A 6205 ball bearing (25 x 52 x 15 mm) lies in a bore in the nose of a robot's wrist, with its outer ring flush with the floor round it. It has to be kept from coming out. Take that floor and the bore's axis as datum. Three M5 threads are spaced evenly on a 66 mm circle. The bearing's inner ring, up to 33 mm across, turns with its shaft at 3,000 rpm and must not be touched. A reducer stands 8 mm above the floor. A mitre gear on the shaft (22 N m peak, 18.5 mm mean radius, 20° pressure angle) pushes the bearing outward with about 310 N. Grease is all round. We need 800 a year.

310 N on three M5 screws is very little, so a flat washer-like ring is enough. I laser-cut it from 2.66 mm S235 sheet and zinc-plate it. Turning it would cost more and add nothing.

The bore decides whether it works. At 45 mm it covers the outer 3.5 mm of the bearing all round, which is outer ring only, and stays 6 mm clear of the inner ring.

Height is the other limit. With low button heads, 2.75 mm high, ring and screws come to 5.4 mm. That leaves 2.6 mm under the reducer.

The outside is 82 mm, so about 5 mm of metal remains beyond each 5.5 mm screw hole. The screws are set with thread lock, because a loose one would back out against the reducer.

The model, in OpenSCAD:

```openscad
// Bearing ring.

$fn = 96;

CLEARANCE = 5.5;  // M5
RETAINER_T = 2.66;
RING_D = 82;
BORE_D = 45;
BOLT_CIRCLE = 66;
BOLT_COUNT = 3;
eps = 0.01;

module ring(d, count, start = 0) {
    for (k = [0 : count - 1])
        rotate([0, 0, start + k * 360 / count])
            translate([d / 2, 0, 0])
                children();
}

// A flat plate with holes
difference() {
    cylinder(d = RING_D, h = RETAINER_T, $fn = 192);

    translate([0, 0, -eps]) {
        ring(BOLT_CIRCLE, BOLT_COUNT, 90)
            cylinder(d = CLEARANCE, h = RETAINER_T + 2 * eps);

        cylinder(d = BORE_D, h = RETAINER_T + 2 * eps);
    }
}
```
